- Sits on the 25 mm main shaft of a circuit breaker, brings it to rest in a shock absorber as the breaker opens, and meets the stops at both ends of its 39° swing.
- Positions are from the shaft's axis. Open, the lever points forward and 20° up.
- Shock absorber: upright, 51 mm forward, with a button 19 mm across. The lever lifts it by 24 mm, to 32 mm above the axis.
- Open stop: a flat that meets the lever 28 to 37 mm out, 11 mm above its centreline.
- Closed stop: a rubber roll 22 mm across, 52 mm forward and 42 mm down.
- An 8 mm dowel, 32 mm out on the centreline, lifts an interlock.
- A thrust ring 40 mm across runs against one side; 20 mm is free along the shaft.
- Load: 75 J over 24 mm, on average 3.1 kN.
- Indoors; 150 a year.

One lever has to meet a damper, a solid stop and a rubber stop, so its outline matters as much as its strength. It is milled all round from C45 in one holding with its bores, which keeps the stopping faces true to the shaft.

The eye is 26 mm across and 55 mm out, and its round top pushes the button. It is induction hardened against the blows. The neck is only 22 mm wide. A lever that tapered straight from hub to eye would catch the button's edge first. The neck's flat side also lands on the open stop.

At the neck's root the average force bends the 22 x 15 mm section with 3.1 kN x 29 mm = 90 N·m, or 75 N/mm². That leaves room for peaks.

The 50 mm hub covers the thrust ring. An 8 mm spring pin holds it on the shaft: 3.1 kN x 55 mm = 170 N·m puts 6.8 kN on each end of the pin.

The part in OpenSCAD (millimetres):

```openscad
// Damper lever. The neck is slim, so that only the round end strikes the damper's button.
// The shaft's axis is x. The lever is drawn level, along +y; in the open breaker it points forward and 20° up.

$fn = 96;

REAMED_UNDER = 0.02;
CUTTER_R = 3.2;
NEEDLE_BEARING_BORE = 25;  // shaft diameter, inside the needles
SHAFT_D = NEEDLE_BEARING_BORE;
LEVER_R = 55;
LEVER_T = 15;
HUB_R = 25;
DOWEL_D = 8;
DOWEL_SEAT = DOWEL_D - REAMED_UNDER;
LIFTING_R = 32;
DAMPER_NECK = 22;
BOSS_R = 13;

// Rounds the inside corners of a plate.
module blend(radius) {
    offset(r = -radius) offset(delta = radius) children();
}

module lever() {
    difference() {
        blend(2 * CUTTER_R) {
            union() {
                circle(r = HUB_R);
                translate([0, -DAMPER_NECK / 2]) square([LEVER_R, DAMPER_NECK]);
                translate([LEVER_R, 0]) circle(r = BOSS_R);
            }
        }
        circle(d = SHAFT_D);
        translate([LIFTING_R, 0]) circle(d = DOWEL_SEAT);
    }
}

difference() {
    rotate([90, 0, 90]) linear_extrude(LEVER_T) lever();
    translate([LEVER_T / 2, 0, 0]) cylinder(d = 8, h = 3 * HUB_R, center = true);
}
```
